This pinion sits on a servo motor's shaft and drives the base joint of a robot. Take the motor's flange face as datum.

The shaft is 16 mm across and ends at 42 mm. It has a 20 mm shoulder at 7 mm, a key 5 mm wide that stands 2 mm proud, and an M6 thread in its end for a screw with a 22 mm washer. Torque is 4.9 N m continuous and 14.7 N m peak, in both directions, at up to 3,550 rpm.

The mating gear has 78 teeth, module 1.5, 20°. Its axis is 75 mm away, and its teeth lie from 29 to 43 mm. The pinion goes in and comes out with the motor through a 40 mm bore, and runs in grease. We build 1,000 robots a year with one pinion each.

The centre distance fixes the teeth: 2 × 75/1.5 − 78 = 22, enough to avoid undercut. The tips measure 36 mm and pass the 40 mm bore with 2 mm all round.

Each pinion tooth meets the gear 3.5 times as often as a gear tooth does, at about 750 MPa of contact stress at peak. It is therefore case-hardening steel, turned, broached, hobbed and hardened, with the bore ground afterwards to fit the shaft.

The toothed part runs from 27 to 44 mm. With 1 mm chamfers at both ends, the full teeth still cover the mating gear. A plain hub, 28 mm across, fills the way back to the shaft's shoulder. It is thinner than the 29.25 mm root circle, so the hob runs out freely. The pinion ends 2 mm beyond the shaft, so the washer clamps the pinion and not the shaft's end. At the keyway's corners 3.4 mm of steel remain in the hub and 4 mm below the teeth.

CAD program (build123d, mm):

```python
"""J1 pinion."""

import math
from dataclasses import dataclass
from build123d import *

PITCH = {3: 0.5, 4: 0.7, 5: 0.8, 6: 1, 8: 1.25, 10: 1.5, 12: 1.75, 14: 2}
CENTRE = ((0, 0),)


def sin(degrees):
    return math.sin(math.radians(degrees))


def cos(degrees):
    return math.cos(math.radians(degrees))


def top(z, x=0, y=0):
    return Plane((x, y, z), (1, 0, 0), (0, 0, 1))


def ring(circle, count, start=0):
    """Spots evenly spaced on a bolt circle of that diameter."""
    return tuple((circle / 2 * cos(start + 360 * k / count), circle / 2 * sin(start + 360 * k / count)) for k in range(count))


def corners(across, along, at=(0, 0)):
    return tuple((at[0] + a * across / 2, at[1] + b * along / 2) for a, b in ((1, 1), (-1, 1), (-1, -1), (1, -1)))


@dataclass(frozen=True)
class Holes:
    """Holes sunk into a face. kind: "flat" (counterbore), "drilled" (through), "tapped" or "reamed" (blind), "tapped through" or "reamed through"."""
    face: Plane
    spots: tuple
    d: float
    depth: float
    kind: str = "drilled"
    fine: float = 0  # pitch of a fine thread

    @property
    def pitch(self):
        return self.fine or PITCH[self.d]

    @property
    def core(self):
        """Tap drill."""
        return round(self.d - self.pitch + 0.001, 1)

    @property
    def drill_depth(self):
        return self.depth + 2 * self.pitch

    def places(self, lift=0):
        return [self.face.location * Pos(u, v, lift) for u, v in self.spots]

    def threads(self):
        return [{"male": False, "d": self.d, "pitch": self.pitch, "from": list(p.position), "to": list(q.position)}
                for p, q in zip(self.places(), self.places(-self.depth))]


def turn(profile, face=Plane.XY, mode=Mode.ADD):
    """Revolves a profile of (radius, height) about the normal of a face."""
    with BuildSketch(Plane(face.origin, face.x_dir, -face.y_dir)) as half:
        Polygon(*profile, align=None)
    revolve(half.sketch, Axis(face.origin, face.z_dir), mode=mode)


def outline(points, radius=0):
    """A flat polygon with its corners rounded: one radius, or a third figure at a corner."""
    with BuildSketch(mode=Mode.PRIVATE) as sketch:
        flat = [p[:2] for p in points]
        clockwise = sum(a[0] * b[1] - a[1] * b[0] for a, b in zip(flat, flat[1:] + flat[:1])) < 0
        Polygon(*(flat[::-1] if clockwise else flat), align=None)
        for p in points:
            if r := (p[2] if len(p) > 2 else radius):
                fillet(sketch.vertices().sort_by_distance((p[0], p[1], 0))[0], r)
    return sketch.sketch


def oblong(across, along, radius, at=(0, 0)):
    return outline(corners(across, along, at), radius)


def pad(sketch, face, height, draft=0, mode=Mode.ADD):
    """Extrudes a flat sketch from a face; a negative height goes into it."""
    for one in (face * sketch).faces():
        if height * one.normal_at().dot(face.z_dir) < 0:
            one = -one
        extrude(one, amount=abs(height), taper=draft, mode=mode)


def spool(outside, inside):
    """The profile of a turned piece from two lists of (diameter, z), both in rising z."""
    return [(d / 2, z) for d, z in (*outside, *reversed(inside))]


@dataclass(frozen=True)
class Motor:
    """AC servo motor with holding brake and absolute encoder. Its flange seats on z = 0 and its shaft points up."""
    name: str
    frame: float
    corner: float  # diameter over the corners
    flange: float
    lengths: tuple  # stator, brake, encoder
    pilot: tuple  # diameter, height
    circle: float
    screw: int
    shaft: tuple  # diameter, length
    key: tuple  # width, height over the shaft, length
    torque: tuple  # rated, peak
    grams: tuple  # stator, rotor, brake, encoder
    end_screw: int = 0

    @property
    def length(self):
        return sum(self.lengths)

    @property
    def spots(self):
        return ring(self.circle, 4, 45)

    @property
    def end_tap(self):
        return Holes(top(self.shaft[1]), CENTRE, self.end_screw, 2 * self.end_screw + 4, "tapped through")

    def socket(self, which):
        """Mouth and direction of the power (0) or encoder (1) socket; on the 60 frame, of the angled plug on it; on the 40 frame, of its flying lead."""
        if self.frame < 60:
            return (-(self.frame + LEAD_D) / 2, (1, -1)[which] * LEAD_D / 2, LEAD_OUTLET[0] - self.lengths[0]), (0, 0, -1)
        if self.frame >= 80:
            return (self.frame / 2 + 7, (-9, 9)[which], -self.lengths[0] - self.lengths[1] / 2 + 10), (0, 0, 1)
        return ((-8, 8)[which], PLUG_NOSE, -self.length - SOCKET_H - PLUG_H / 2), (0, 1, 0)


SOCKET_H, PLUG_H, PLUG_NOSE = 4, 11, 13
LEAD_D, LEAD_OUTLET = 4, (6, 14, 12, 5)  # flying leads; their outlet: from the brake, length, width, height
BIG_MOTOR = Motor("AC servo motor 100 frame, 1.5 kW, 220 V, 4.9 N m at 3000 rpm, 5000 rpm at most, 24 V brake, 17-bit absolute encoder", 100, 133, 12,
                  (110, 38, 27), (95, 5), 115, 8, (16, 42), (5, 2, 25), (4.9, 14.7), (3300, 1200, 900, 200), 6)
MODULE = 1.5
PINION_TEETH = 22
PINION_Z, PINION_HUB = (7, 27, 44), 28  # along the motor's shaft: hub, teeth, end
BACKLASH = 0.1


def gear_outline(teeth, module, backlash):
    """Involute teeth of 20 degrees, one of them on +X."""
    pitch_r = module * teeth / 2
    base_r, root_r, tip_r = pitch_r * cos(20), pitch_r - 1.25 * module, pitch_r + module
    involute = lambda r: math.degrees(math.sqrt((r / base_r) ** 2 - 1) - math.acos(base_r / r)) if r > base_r else 0
    half = lambda r: 90 / teeth - math.degrees(backlash / 2 / pitch_r) + involute(pitch_r) - involute(r)
    at = lambda r, a: (r * cos(a), r * sin(a))
    start, edges = max(root_r, base_r), []
    for k in range(teeth):
        mid = 360 * k / teeth
        for side in (-1, 1):
            edges.append(Edge.make_three_point_arc(*(at(r, mid + side * half(r)) for r in (start, (start + tip_r) / 2, tip_r))))
            if start > root_r:
                edges.append(Edge.make_line(at(root_r, mid + side * half(start)), at(start, mid + side * half(start))))
        edges.append(Edge.make_three_point_arc(*(at(tip_r, mid + side * half(tip_r)) for side in (-1, 0, 1))))
        edges.append(Edge.make_three_point_arc(*(at(root_r, a) for a in (mid + half(start), mid + 180 / teeth, mid + 360 / teeth - half(start)))))
    return Face(Wire(edges))


def keyway(motor, z0, z1):
    width, high, _ = motor.key
    pad(oblong(motor.shaft[0] / 2 + high + 0.3, width + 0.02, 0, ((motor.shaft[0] / 2 + high + 0.3) / 2, 0)), top(z0), z1 - z0, mode=Mode.SUBTRACT)


def lathe(shape):
    turn(spool(*shape))


def pinion_blank(stock=0):
    hub, teeth, end = PINION_Z
    tip, hole = MODULE * (PINION_TEETH + 2), BIG_MOTOR.shaft[0] - 2 * stock
    return ([(PINION_HUB - 1, hub), (PINION_HUB, hub + 0.5), (PINION_HUB, teeth), (tip - 2, teeth), (tip, teeth + 1), (tip, end - 1), (tip - 2, end)],
            [(hole + 1 + 2 * stock, hub), (hole, hub + 0.5 + stock), (hole, end - 0.5 - stock), (hole + 1 + 2 * stock, end)])


def cut_teeth(teeth, z0, z1):
    with BuildPart(mode=Mode.PRIVATE) as gaps:
        turn([(0, z0), (MODULE * teeth, z0), (MODULE * teeth, z1), (0, z1)])
        pad(gear_outline(teeth, MODULE, BACKLASH), top(z0), z1 - z0, mode=Mode.SUBTRACT)
    add(gaps.part, mode=Mode.SUBTRACT)


with BuildPart() as pinion:
    lathe(pinion_blank())
    cut_teeth(PINION_TEETH, *PINION_Z[1:])
    keyway(BIG_MOTOR, PINION_Z[0], PINION_Z[2])

result = pinion.part
```
